- Needed: 3,000 a year, one to a heater.
- It is the lid of a gas heater's case in a fireplace 595 wide and 550 mm high. Its front edge also holds a cover plate, from which the decorative surround hangs (about 40 N).
- Measure from the centre line, the brick face and the hearth.
- Side walls: outer faces 290 from centre. Joints 520 high, at 28, 138 and 248 behind the brick.
- Back panel: rear face 276 behind the brick. Joints 520 high, at centre and 200 either side.
- Cover plate: upright, its rear face 2 mm in front of the brick. It starts 526.5 high and goes up from there.
- Below lies the chamber's hot jacket, its roof 513 high. The air between is at about 100 °C.

The lid closes three sides by lapping over them and the fourth by standing up behind the cover plate. It is laser cut from 1 mm galvanised steel, which suits air at 100 °C, and has four 15 mm flanges.

Three flanges turn down, outside the side walls and back panel, with nine 3.3 mm rivet holes. The front one turns up. The cover plate starts only 1.5 mm below the lid's top face, so a flange turned down would have almost nothing to join. Turned up, it gives a flat land of 14 mm for spot welds.

The top face is 528 mm high. That leaves 22 mm under the fireplace's head and a 14 mm air gap over the jacket. The width of 582 mm leaves 6.5 mm a side. At the rear corners the side flanges run on to cover the joint.

CAD program (CadQuery, mm):

```python
"""Top panel. x = 0 is the centre line, y = 0 the brick face (y runs back), and z = 0 the lid's top face, 528 above the hearth."""

import cadquery as cq

T, BEND_R, FLANGE = 1, 1, 15
SET = T + BEND_R  # from an outside corner to the flat
RIVET_HOLE = 3.3
CASE_X = 291
CASE_D = 277
CASE_FRONT = -3
INNER_X = CASE_X - 2 * T
SIDE_RIVET_Y = (28, 138, 248)
REAR_RIVET_X = (-200, 0, 200)
SIGNS = (-1, 1)

FLAT_START = CASE_FRONT + T + SET
FLAT_END = CASE_D - SET
RIVET_Z = -FLANGE / 2 - 0.5

# Top sheet with the two side flanges
sides = (
    cq.Workplane("XZ", origin=(0, FLAT_START, 0))
    .moveTo(CASE_X, -FLANGE)
    .lineTo(CASE_X, -SET)
    .tangentArcPoint((-SET, SET))
    .lineTo(-CASE_X + SET, 0)
    .tangentArcPoint((-SET, -SET))
    .lineTo(-CASE_X, -FLANGE)
    .lineTo(-CASE_X + T, -FLANGE)
    .lineTo(-CASE_X + T, -SET)
    .tangentArcPoint((BEND_R, BEND_R))
    .lineTo(CASE_X - SET, -T)
    .tangentArcPoint((BEND_R, -BEND_R))
    .lineTo(CASE_X - T, -FLANGE)
    .close()
    .extrude(-(FLAT_END - FLAT_START))
)

# Top sheet with the rear flange down and the front flange up
ends = (
    cq.Workplane("YZ")
    .moveTo(CASE_D, -FLANGE)
    .lineTo(CASE_D, -SET)
    .tangentArcPoint((-SET, SET))
    .lineTo(FLAT_START, 0)
    .tangentArcPoint((-BEND_R, BEND_R))
    .lineTo(FLAT_START - BEND_R, FLANGE)
    .lineTo(FLAT_START - SET, FLANGE)
    .lineTo(FLAT_START - SET, BEND_R)
    .tangentArcPoint((SET, -SET))
    .lineTo(FLAT_END, -T)
    .tangentArcPoint((BEND_R, -BEND_R))
    .lineTo(CASE_D - T, -FLANGE)
    .close()
    .extrude(INNER_X, both=True)
)

# covers the rear corner
corners = (
    cq.Workplane("XY", origin=(0, 0, -FLANGE))
    .pushPoints([(s * (CASE_X - T / 2), CASE_D - SET / 2) for s in SIGNS])
    .rect(T, SET)
    .extrude(FLANGE - SET)
)

side_rivets = (
    cq.Workplane("YZ")
    .pushPoints([(y, RIVET_Z) for y in SIDE_RIVET_Y])
    .circle(RIVET_HOLE / 2)
    .extrude(CASE_X + T, both=True)
)
rear_rivets = (
    cq.Workplane("XZ", origin=(0, CASE_D, 0))
    .pushPoints([(x, RIVET_Z) for x in REAR_RIVET_X])
    .circle(RIVET_HOLE / 2)
    .extrude(6, both=True)
)

top = sides.union(ends).union(corners).cut(side_rivets).cut(rear_rivets)

result = top
```
